Design the floor of a 7.2 kg quadcopter's body. Origin at centre, nose toward -y, fixings M3, mm.

- Arm clamps: on the diagonals at radius 105; bolts ±13 along, ±18.2 across.
- Leg sockets: (±85.1, -10); bolts ±7 in x, ±16 in y.
- Battery hangers: (0, -135), (±61, -58), (±61, 42).
- Deck spacers: (±32, ±109).
- Cover blocks: (96.2, -36.5), (96.2, 43.5), (-96.2, -43.5), (-96.2, 36.5).
- Boards: (±33.5, ±14), (±38.5, -62.5), (±38.5, -97.5).
- Battery connector 32 x 14: (0, 99), screws ±21.
- M12 button: (-80, 27). Buzzer port: (-65, -2).
- Grommets for 8 mm holes in 1.5 mm panels: (-50, ±20).

The cover's half width is 48 at y = ±127, 109 at ±69, 102 at 0. A deck 40 above shares the moments. Landing puts 113 N on the hangers. No carbon sheet; 100 a year.

The plate mostly holds things in place, since the deck above shares the arm and leg moments. So low mass matters more than great stiffness. In 2 mm phenolic laminate it weighs about 130 g, and aluminium of that thickness would be about 260 g. Carbon sheet isn't to be had.

A flat outline with many holes suits a router: one set-up cuts everything, with no tool to pay for. The edge follows the cover's rim, 220 mm wide and 256 mm long, so the cover's rim stands on it. Only the front hanger lies outside that line, so a tongue 18 mm wide runs out to y = -140 to carry it.

All 47 screw holes are 3.4 mm, clear for M3. The grommets want a 1.5 mm panel, so each 8 mm hole has a 14 mm recess, 0.5 mm deep, in the top face. The connector's opening is 0.6 mm larger than its body each way.

CAD program (CadQuery, mm):

```python
"""Lower plate."""

import math
import cadquery as cq

CLEAR = {2: 2.4, 2.5: 2.9, 3: 3.4, 4: 4.5, 5: 5.5}
PLATE_T = 2
LOWER_Z = 352
PLATE_OUTLINE = [(57, -128, 22), (110, -76, 14), (110, -61, 12), (103, -50, 12)]  # one quarter: x, y, corner radius
ROOT_R = 105
ROOT_BOLTS = [(x, y) for x in (-13, 13) for y in (-18.2, 18.2)]
SPACERS = [(x, y) for x in (-32, 32) for y in (-109, 109)]
SWITCH_AT = (-80, 27)
SWITCH_HOLE = 12.2
BUZZER_AT = (-65, -2)
BUZZER_HOLE = 6
BLOCK_X = 96.2
BLOCK_Y = 40
BLOCK_FOOT = 3.5
CORNERS = {"front left": -45, "rear left": 45, "rear right": 135, "front right": 225}
TRACK = 430
SKID_Z = 13.5
LEG_Y = -10
SPLAY = 21
LEG_RISE = (LOWER_Z - SKID_Z) / math.cos(math.radians(SPLAY))
LEG_X = TRACK / 2 - LEG_RISE * math.sin(math.radians(SPLAY))
SOCKET_SCREWS = [(x, y) for x in (-7, 7) for y in (-16, 16)]
BOX_W = 114
BOX_L = 246
BOX_Y = -8
BOX_FRONT = BOX_Y - BOX_L / 2
HANGER_W = 12
HANGER_T = 8
HANGER_STEP = 50
MAINS_Y = 99
MAINS = (32, 14)
MAINS_EARS = 21
POWER_HOLES = [(x, y) for x in (-33.5, 33.5) for y in (-14, 14)]
REGULATOR_Y = -80
REGULATOR_HOLES = [(x, y) for x in (-38.5, 38.5) for y in (-17.5, 17.5)]
PAYLOAD_WIRE_HOLES = [(-50, -20), (-50, 20)]
GROMMETS = {"plate": (8, 5, 1.5, 12, 1.8), "horn": (6, 4, 1.5, 9, 1.5), "gimbal": (5, 3, 1.5, 8, 1.5)}  # hole, bore, wall, flange and its thickness
GROMMET_SEAT = (14, PLATE_T - GROMMETS["plate"][2])


def sin(a):
    return math.sin(math.radians(a))


def cos(a):
    return math.cos(math.radians(a))


def turned(point, angle):
    return point[0] * cos(angle) - point[1] * sin(angle), point[0] * sin(angle) + point[1] * cos(angle)


def four_ways(quarter):
    half = quarter + [(x, -y, r) for x, y, r in quarter[::-1]]
    return half + [(-x, y, r) for x, y, r in half[::-1]]


ROOT_HOLES = [turned((ROOT_R + x, y), a) for a in CORNERS.values() for x, y in ROOT_BOLTS]
HANGERS = [(0, BOX_FRONT - HANGER_T / 2)] + [(s * (BOX_W + HANGER_T) / 2, BOX_Y + y) for s in (1, -1) for y in (-HANGER_STEP, HANGER_STEP)]
LEG_HOLES = [(s * LEG_X + x, LEG_Y + y) for s in (1, -1) for x, y in SOCKET_SCREWS]
BLOCK_HOLES = [(s * BLOCK_X, y + s * BLOCK_FOOT) for s in (1, -1) for y in (-BLOCK_Y, BLOCK_Y)]
REGULATOR_POSTS = [(x, REGULATOR_Y + y) for x, y in REGULATOR_HOLES]
MAINS_HOLES = [(-MAINS_EARS, MAINS_Y), (MAINS_EARS, MAINS_Y)]
LOWER_HOLES = ROOT_HOLES + SPACERS + HANGERS + LEG_HOLES + BLOCK_HOLES + POWER_HOLES + REGULATOR_POSTS + MAINS_HOLES

corners = four_ways(PLATE_OUTLINE)
plate = cq.Workplane("XY").polyline([(x, y) for x, y, r in corners]).close().extrude(PLATE_T)
for x, y, r in corners:
    plate = plate.edges(cq.selectors.NearestToPointSelector((x, y, PLATE_T / 2))).fillet(r)

# front tab for the hanger
tab = (
    cq.Workplane("XY")
    .box(HANGER_W + 6, 3 * HANGER_T, PLATE_T, centered=(True, False, False))
    .translate((0, BOX_FRONT - HANGER_T - 1, 0))
)
front = PLATE_OUTLINE[0][1]
plate = (
    plate.union(tab)
    .edges("|Z")
    .edges(cq.selectors.BoxSelector((-HANGER_W, front - 0.1, 0), (HANGER_W, front + 0.1, PLATE_T)))
    .fillet(3)
)

mains = (
    cq.Workplane("XY", origin=(0, MAINS_Y, 0))
    .box(MAINS[0] + 0.6, MAINS[1] + 0.6, 3 * PLATE_T)
    .edges("|Z")
    .fillet(2.2)
)

result = (
    plate.cut(mains)
    .faces(">Z")
    .workplane(origin=(0, 0, PLATE_T))
    .pushPoints(LOWER_HOLES)
    .hole(CLEAR[3])
    .pushPoints(PAYLOAD_WIRE_HOLES)
    .cboreHole(GROMMETS["plate"][0], GROMMET_SEAT[0], GROMMET_SEAT[1])
    .pushPoints([SWITCH_AT])
    .hole(SWITCH_HOLE)
    .pushPoints([BUZZER_AT])
    .hole(BUZZER_HOLE)
)
```
